When a 12 kV switch springs open, a roller on its crank runs into a shock absorber. This pin carries the roller. Distances are from the crank face on the roller's side.

- Roller: 18 mm outside, 12 mm bore, 8.4 mm wide. It must turn freely and stay on.
- Crank: steel, 8 mm thick, with a 10 mm hole.
- The absorber's button covers 0.5 to 10.5 mm from the face. It may touch only the roller.
- A cam turns 1 mm from the crank's far face. On the roller's side a fixed plate stands 14 mm away.
- The absorber takes 55 J over 34 mm, a mean of 1.6 kN. Allow 3.2 kN for the peak.
- Indoors, -25 to +40 °C. We need 800 a year.

The pin takes a blow at every opening and is held at one end only, so it is turned from 42CrMo4 and blackened.

Its seat is 10.03 mm, pressed into the crank's 10 mm hole. It is 8 mm long and ends flush, because the cam passes 1 mm away and leaves no room for a nut or a clip.

The journal is 11.95 × 8.8 mm, which gives the roller 0.05 mm on the diameter and 0.4 mm along it. The button meets the roller on average 4.6 mm from the crank. At the seat, the weakest section, 3.2 kN × 4.6 mm / 99 mm³ = 150 MPa.

A head of 16 × 2 mm keeps the roller on. The button overlaps the head's place, so the head stays 1 mm below the roller's rim and is never struck. It ends 10.8 mm from the crank, clear of the fixed plate.

The model, in CadQuery:

```python
"""Buffer pin. z runs from the head's outer face towards the crank, whose face on the roller's side lies at z = 10.8."""

import cadquery as cq

PLAY = 0.2  # beside what turns on a pin
CRANK_T = 8
ROLLER_L = 8.4
PIN_HEAD = 2
BUFFER_SEAT = 10


def pin(*runs, lead=0.5):
    """A stepped shaft from (diameter, length) runs, with a chamfer at each end."""
    part, z = cq.Workplane("XY"), 0
    for d, length in runs:
        part = part.union(cq.Workplane("XY", origin=(0, 0, z)).circle(d / 2).extrude(length))
        z += length
    return part.faces("<Z or >Z").edges().chamfer(lead)


head = 16
journal = 12
seat = BUFFER_SEAT

result = pin((head, PIN_HEAD), (journal - 0.05, ROLLER_L + 2 * PLAY), (seat + 0.03, CRANK_T))
```
